Each of a motor's twelve stator teeth needs a coil. Four in series make a phase, which must link about 0.085 Wb; each pole gives 0.98 mWb and the winding factor is 0.84. Continuous current is 11.5 A.

The tooth is 11 wide and 60 long, with 0.25 of film on each side. At both ends a cap 5 high has edges rounded to 1.8. Cheeks 11 high limit the coil between 41.2 and 54.4 from the motor's axis. The next tooth stands at 30°, with the same coil on it. The winding needle is 2.4 wide and must still pass between the two when the last turn goes on.

Both ends leave at the rear, parallel to the axis, and must reach 15.6 past the core to be soldered. Make 240,000 a year.

The flux settles the turns: 0.085 / (0.84 x 0.00098) is about 103 a phase, so 26 a tooth. I then take the thickest wire that the slot allows, 1.3 copper, 1.36 over its enamel. Its 1.33 mm² carries 8.7 A/mm² at the continuous current. That is high, and about 4.6 m of wire loses roughly 11 W a coil when hot.

The wire is laid round the insulated tooth in layers of 8, 7, 7 and 4 turns, at a pitch of 1.4. The slot narrows toward the bore, so the short last layer stays at the outer end. That leaves a lane of about 3.1 to the neighbouring coil for the needle.

The step from turn to turn is made over the front cap, half at each corner, so the wires lie straight and parallel in the slot. The first bend has a centre-line radius of 2.5, which matches the cap's edge. Both tails rise straight at the rear.

The model, in CadQuery:

```python
"""Coil."""

import math
import cadquery as cq

SPLINE = (55, 2, 26, 11)  # DIN 5480: reference diameter, module, teeth, and its length on the hub
CORE_L = 60
TOOTH_W = 11
SHOE_BACK = 41.2
LINER_T = 0.25
CAP_H = 5
CHEEK = (1.5, 17, 11)  # thickness, width, height
COPPER = 1.3
WIRE = COPPER + 0.06  # over its enamel
WIRE_PITCH = 1.4
WIRE_BEND = 2.5
LAYERS = (8, 7, 7, 4)  # turns
CARRIER = (SPLINE[0] + 2, 105, 2)  # bore, outside, thickness; the bore passes over the rotor's rear bearing and brake hub
BOARD = (CARRIER[0] + 4, 103, 1.6)  # bore, outside, thickness
TAIL = CHEEK[2] + CARRIER[2] + BOARD[2] + 1


def wire_corners():
    """The corners of one coil's wire, with their radii: from the first tail, layer upon layer, to the last."""
    place = lambda n: SHOE_BACK + LINER_T + 0.1 + WIRE / 2 + n * WIRE_PITCH
    side = lambda layer: TOOTH_W / 2 + LINER_T + WIRE / 2 + layer * WIRE_PITCH
    rise = lambda layer: CAP_H + WIRE / 2 + layer * WIRE_PITCH
    corners, n = [((place(0), -side(0), CORE_L + TAIL), 0)], 0
    for layer, turns in enumerate(LAYERS):
        radius = WIRE_BEND + layer * WIRE_PITCH
        for _ in range(turns):
            if len(corners) > 1:
                (_, _, height), bend = corners[-1]
                corners.append(((place(n), -side(layer), height), bend))
            corners.append(((place(n), -side(layer), -rise(layer)), radius))
            n += -1 if layer % 2 else 1
            corners.append(((place(n), side(layer), -rise(layer)), radius))
            corners.append(((place(n), side(layer), CORE_L + rise(layer)), radius))
    corners[-1] = ((*corners[-1][0][:2], CORE_L + TAIL), 0)
    return corners


corners = [(cq.Vector(*point), radius) for point, radius in wire_corners()]
flat = lambda v: cq.Vector(0, v.y, v.z).normalized()

path = []
last = corners[0][0]
for (before, _), (corner, radius), (after, _) in zip(corners, corners[1:], corners[2:]):
    coming, going = flat(corner - before), flat(after - corner)
    start = cq.Vector(last.x, corner.y, corner.z) - coming * radius
    path.append(cq.Edge.makeLine(last, start))
    # Each of the two front corners takes half of the step to the next turn
    step = cq.Vector((after - before).x / 2 if corner.z < 0 else 0, 0, 0)
    on_bend = lambda t: start + coming * (radius * math.sin(t * math.pi / 2)) + going * (radius * (1 - math.cos(t * math.pi / 2))) + step * t
    last = on_bend(1)
    if step.Length:
        path.append(cq.Edge.makeSpline([on_bend(k / 6) for k in range(7)], tangents=[coming, going]))
    else:
        path.append(cq.Edge.makeTangentArc(start, coming, last))
path.append(cq.Edge.makeLine(last, corners[-1][0]))

coil = (
    cq.Workplane("XY", origin=corners[0][0].toTuple())
    .circle(WIRE / 2)
    .sweep(cq.Wire.assembleEdges(path), transition="transformed")
)

result = coil
```
